Two of these ledges, welded to the front and rear walls of a grill's fire bed, carry its charcoal plates and burner roofs; 300 a year. From the ledge's middle, burners lie at 86, 258 and 430 mm to either side, and a burner's flat tail, 39 mm wide, must lift out past the ledge, coming within 8 mm of the wall. Each roof slopes at 30 degrees, rests 31 mm either side of its burner, and has eaves that reach 38 mm out and hang below the ledge's top; it ends 8 mm from the wall. The plates stand at 155, 184 and 494 mm either side, ending 5 mm from the wall. The wall is 1,014 mm long. The load is 75 N, close to red heat.

The outline does all the work, so the ledge is a flat laser-cut comb of 3.04 mm stainless 304, without bends.

- **Spine:** 6 mm wide and as long as the wall, welded all along. It stays inside the 8 mm that a burner's tail leaves.
- **Openings:** 48 mm wide over each burner, for the 39 mm tail.
- **Fingers:** 7 mm wide on both sides of each opening. Their outer edges, 31 mm from the burner, hold the roof. Beyond them, 10 mm slots let the eaves hang through.
- **Tabs:** the metal left between burners is 90 mm wide and takes the plates' feet. The end tabs run from 471 to 507 mm, under the feet at 494 mm.
- **Reach:** 26 mm from the wall gives the roofs 18 mm of bearing and the plates 21 mm.

CAD program (CadQuery, mm):

```python
"""Ledge."""

import cadquery as cq

STRIP = 3.04
BURNERS = 6
BURNER_PITCH = 172
BURNER_XS = [(k - (BURNERS - 1) / 2) * BURNER_PITCH for k in range(BURNERS)]
FIRE_W = 1014
LEDGE_W = 26
LEDGE_SPINE = 6
SHIELD_SEAT = 31

# welded all along its spine; carries the coal grates
ledge = (
    cq.Workplane("XY")
    .rect(FIRE_W, LEDGE_W, centered=(True, False))
    .extrude(-STRIP)
)

# a way out for each burner, between two fingers for its shield
ledge = (
    ledge.pushPoints([(x, LEDGE_SPINE) for x in BURNER_XS])
    .rect(2 * SHIELD_SEAT - 14, LEDGE_W, centered=(True, False))
    .cutBlind(-STRIP)
    .pushPoints([(x + side * (SHIELD_SEAT + 5), LEDGE_SPINE) for x in BURNER_XS for side in (-1, 1)])
    .rect(10, LEDGE_W, centered=(True, False))
    .cutBlind(-STRIP)
)

result = ledge
```
